On top of the left fin of a drone stands a lift motor, and this piece fixes it to the fin's 12 mm spar tube. The datum is the centre of the motor's base, which is 58 mm across with four M4 threads on a 50 mm circle. The motor's axis leans 5 degrees outward from upright. The spar leans 17.5 degrees back as it rises, passes 1.1 mm outboard of the motor's axis, 12.5 mm below the base, and ends about 4.5 mm below it. Three motor leads, together about 8 mm thick, come up 22 mm ahead of the axis. The rotor pulls with 57 N and the motor's torque peaks at 1.6 N·m. The motor heats its base. Sixty left-handed pieces a year.

A warm motor on a plastic seat would work its screws loose, so the joint is metal to metal. Aluminium 6061-T6 also draws heat from the base. Apart from its holes the piece is round, so it is turned from bar, then drilled in a jig that sets both leans and the bore's 1.1 mm offset from the motor's axis.

- **Flange:** 58 mm across and 3 thick, with four 4.5 mm holes for the motor's screws.
- **Boss:** 28 mm across, reaching 24.5 mm below the base. The slanted 12.1 mm bore stays inside it, because the spar passes the axis at about half its height.
- **Hold:** about 21 mm of the spar is bonded, some 790 mm². The peak torque puts 1,600 / 6 / 790 = 0.34 MPa on the glue. A 3 mm cross pin where the spar passes the motor's axis sets the angle and backs up the bond.
- **Leads:** an 8.5 mm hole in the flange, just outside the boss. Both its edges are rounded to 0.5 mm, because sharp ones would chafe the leads through as the motor shakes.

The model, in build123d:

```python
"""Left fin mount."""

from functools import cache
from build123d import *

LEFT, RIGHT = 1, -1
MOUNT_TOP = 16.5
MOUNT_FLANGE = 3
MOUNT_D = 58
REAR_TUBE_Z, FRONT_TUBE_Z = 229, 235
STATIONS = {"nose": (1471, FRONT_TUBE_Z + MOUNT_TOP, 5, (10, -45)), "fore": (986, FRONT_TUBE_Z + MOUNT_TOP, 0, (0, 12)),
            "aft": (220, REAR_TUBE_Z + MOUNT_TOP, 0, (-15, -8)), "fin": (-78, 335.5, 5, (-25, 2))}
MOTOR_CIRCLE = 50
MOTOR_SCREWS = [(a * MOTOR_CIRCLE / 8 ** 0.5, b * MOTOR_CIRCLE / 8 ** 0.5) for a in (1, -1) for b in (1, -1)]
FIN_BOSS = 28
FIN_BOSS_LONG = 24.5
LEAD_X = 22
LEAD_HOLE = 8.5
SMALL_TUBE_D = 12
CROSS_PIN = 3
FIN_SPAR, HEAD_PIN_Z = ((13, 0, 34), (-80.5, 0, 331)), 323


def rod(d, a, b):
    a, b = Vector(a), Vector(b)
    return Solid.make_cylinder(d / 2, (b - a).length, Plane(a, z_dir=b - a))


def handed(make):
    """A piece that is drawn for the left, and mirrored for the right."""
    left = cache(make)

    def piece(side, *args):
        with BuildPart() as part:
            add(left(*args))
            if side == RIGHT:
                mirror(about=Plane.XZ, mode=Mode.REPLACE)
        return part.part
    return piece


def point(place, x=0.0, y=0.0, z=0.0):
    return (place * Pos(x, y, z)).position


def motor_at(station):
    """A lift motor's base on the drone's left: x forward, y outward from the fin's middle, z up from the ground. All but the fin's lean about a tube below them."""
    x, z, cant, _ = STATIONS[station]
    lift = MOUNT_TOP * (station != "fin")
    return Pos(x, 0, z - lift) * Rot(-cant, 0, 0) * Pos(0, 0, lift)


def fin_spar_point(z):
    a, b = map(Vector, FIN_SPAR)
    return a + (b - a) * (z - a.Z) / (b.Z - a.Z)


HEAD_PIN_AT = fin_spar_point(HEAD_PIN_Z) + Vector(0, point(motor_at("fin"), z=HEAD_PIN_Z - STATIONS["fin"][1]).Y, 0)


def fin_mount_drillings():
    """The spar's bore and the cross pin's hole, in the left fin motor's frame: start, end, diameter."""
    holes = [(fin_spar_point(STATIONS["fin"][1] + 3), fin_spar_point(305), SMALL_TUBE_D + 0.1), (HEAD_PIN_AT - (0, FIN_BOSS / 2 + 1, 0), HEAD_PIN_AT + (0, FIN_BOSS / 2 + 2, 0), CROSS_PIN + 0.1)]
    return [(point(motor_at("fin").inverse(), *a), point(motor_at("fin").inverse(), *b), d) for a, b, d in holes]


@handed
def make_fin_mount():
    """Is bonded and pinned on the fin's spar. The motor is screwed to its flange, metal to metal: four M4 on a 50 mm circle."""
    with BuildPart() as mount:
        with BuildSketch(Plane.XZ):
            Polygon((0, -FIN_BOSS_LONG), (FIN_BOSS / 2 - 1, -FIN_BOSS_LONG), (FIN_BOSS / 2, 1 - FIN_BOSS_LONG), (FIN_BOSS / 2, -MOUNT_FLANGE - 2), (FIN_BOSS / 2 + 2, -MOUNT_FLANGE),
                    (MOUNT_D / 2, -MOUNT_FLANGE), (MOUNT_D / 2, 0), (0, 0), align=None)
        revolve(axis=Axis.Z)
        add([rod(d, a, b) for a, b, d in fin_mount_drillings()], mode=Mode.SUBTRACT)
        with Locations(*MOTOR_SCREWS):
            Hole(2.25, MOUNT_FLANGE)
        with Locations((LEAD_X, 0)):
            Hole(LEAD_HOLE / 2, MOUNT_FLANGE + 2)
        fillet([e for e in mount.edges().filter_by(GeomType.CIRCLE) if abs(e.radius - LEAD_HOLE / 2) < 0.01], 0.5)  # sharp edges would chafe the leads
    return mount.part


result = make_fin_mount(LEFT)
```
